Behind each side panel of a firefighting robot is a 5 mm aluminium battery hatch that comes off by hand. This part is what a gloved hand grips to pull it, with up to 250 N, and it also carries the rear part of the panel. Take the hatch's outer face as datum. The panel's inner face is 81 mm out at its lower screw and 74 mm out at the upper one, 150 mm higher, so it leans inward by 2.6°. Both screws are M5 and reach 9 mm past the panel's inner face. The place is wet and dirty at times. With two hatches on a robot, the year's need is 60.

One upright plate can do both jobs: its inner edge stands on the hatch and its outer edge meets the panel. I cut it by laser from 12 mm 5052, which welds to the hatch. Twelve millimetres leaves 3.5 mm of metal on each side of an M5 thread tapped into the edge.

The outer edge is cut to the panel's lean, and the two holes are square to it, so the screw heads sit flat. They have 11 mm of thread for the 9 mm that the screws reach.

A slot 140 × 38 mm takes four gloved fingers. The bar outside it is at least 22 mm wide. A 250 N pull bends it with 250 × 140 / 8 = 4.4 N m, under 5 MPa. The plate is 180 mm high, which gives a long weld and keeps the screws clear of the slot's ends.

The part in CadQuery (millimetres):

```python
"""Hatch handle. x runs outward from the robot's middle, with the hatch's outer face at x = 194.5; y is the height above the ground, z the plate's thickness."""

import math
import cadquery as cq

PITCH = {3: 0.5, 4: 0.7, 5: 0.8, 6: 1, 8: 1.25, 10: 1.5, 12: 1.75, 16: 2, 20: 2.5}


def polar(radius, angle, centre=(0, 0)):
    return centre[0] + radius * math.cos(math.radians(angle)), centre[1] + radius * math.sin(math.radians(angle))


HULL_X = 187.5
SQUEEZED = 2
HATCH_T = 5
HOOD_TOP = 685
HOOD_WALL = 3
HOOD_ROWS = [(270, 44, 224, 108, 286, 240, 1230, 200, 1500, 1565), (560, 58, 214, 120, 273, 243, 1230, 190, 1490, 1548), (HOOD_TOP, 86, 192, 140, 267, 248, 1226, 178, 1468, 1520)]
PANEL_RIB_T = 12
PANEL_SCREWS = {370: (430, 580), 840: (485, 560)}  # place along the robot, and heights of the two screws there: the first pair is in this handle, the other holds the panel farther forward
PANEL_LEAN = math.degrees(math.atan((HOOD_ROWS[0][4] - HOOD_ROWS[-1][4]) / (HOOD_TOP - HOOD_ROWS[0][0])))


def tapped(body, plane, diameter, depth):
    """Blind tapped hole along -z of the plane, drilled three pitches deeper."""
    pitch = PITCH[diameter]
    return (
        body.copyWorkplane(cq.Workplane(plane))
        .pushPoints([(0, 0)])
        .cboreHole(diameter - pitch, diameter, depth, depth + 3 * pitch)
    )


def edge(z):
    """The point on a side panel's inside at height z."""
    x, up = polar(1, PANEL_LEAN)
    outside = HOOD_ROWS[0][4] - (z - HOOD_ROWS[0][0]) * up / x
    return polar(-HOOD_WALL, PANEL_LEAN, (outside, z))


root = HULL_X + SQUEEZED + HATCH_T
heights = PANEL_SCREWS[min(PANEL_SCREWS)]

low, high = edge(heights[0] - 15), edge(heights[1] + 15)
rib = (
    cq.Workplane("XY")
    .polyline([(root, low[1]), low, high, (root, high[1])])
    .close()
    .extrude(PANEL_RIB_T)
    .edges("|Z and (not <X)")
    .fillet(5)
)
grip = (
    cq.Workplane("XY")
    .center(root + 34, sum(heights) / 2)
    .slot2D(heights[1] - heights[0] - 10, 38, 90)
    .extrude(PANEL_RIB_T)
)
rib = rib.cut(grip)
for z in heights:
    plane = cq.Plane((*edge(z), PANEL_RIB_T / 2), (0, 0, 1), (*polar(1, PANEL_LEAN), 0))
    rib = tapped(rib, plane, 5, 11)

result = rib
```
